A drive wheel's axle runs in two sealed 6005 bearings (25 × 47 × 12 mm) on a 25.01 mm journal, and this part keeps their inner rings 6 mm apart while the second bearing is pressed on by its inner ring, so that no pressing force passes through the balls. The inner rings are about 32 mm across at their faces, and the housing's shoulder around the gap has a 42 mm bore. The part turns with the axle, out of reach once assembled; 24 are needed a year.

The length is given: 6 mm, with both faces square, because it sets the distance between the bearings. The 25.2 mm bore slides over the 25.01 mm journal without a press. The 31 mm outside stays on the inner rings, which end at about 32 mm, so the spacer cannot rub on a seal or an outer ring.

Chamfers of 0.3 mm keep burrs off the bearing faces. They leave a flat from 25.8 to 30.4 mm, but the inner ring's own bore corner is rounded by 0.6 to 1 mm, so the two touch only from 27 mm outward at worst. That is 153 mm², and each kilonewton of pressing force puts only about 6.5 MPa on it.

It is turned from bar in one chucking and parted off. Type 303 stainless cuts freely and needs no plating, which would alter the length.

CAD program (build123d, mm):

```python
"""Wheel spacer. Between the inner rings, so that no pressing force goes through the balls."""

from build123d import *

WHEEL_BEARING, WHEEL_SEATS = (25, 47, 12), (11, 29)  # 6005; where each begins, from the motor's face
AXLE_COLLAR = 31


def chamfered(profile):
    """The points (diameter, z) of a profile that is given by corners (diameter, z, chamfer)."""
    points = []
    for before, here, after in zip(profile[-1:] + profile[:-1], profile, profile[1:] + profile[:1]):
        corner, edge = Vector(here[0] / 2, here[1]), here[2] if len(here) > 2 else 0
        points += [corner + (Vector(p[0] / 2, p[1]) - corner).normalized() * edge for p in (before, after)] if edge else [corner]
    return [(2 * p.X, p.Y) for p in points]


def turned(profile):
    return Solid.revolve(Plane.XZ * Face(Wire.make_polygon([(d / 2, z) for d, z in chamfered(profile)])), 360, Axis.Z)


def spacer_profile():
    bore, low, high = WHEEL_BEARING[0] + 0.2, WHEEL_SEATS[0] + WHEEL_BEARING[2], WHEEL_SEATS[1]
    return [(bore, low, 0.3), (AXLE_COLLAR, low, 0.3), (AXLE_COLLAR, high, 0.3), (bore, high, 0.3)]


with BuildPart() as spacer:
    add(turned(spacer_profile()))

result = spacer.part
```
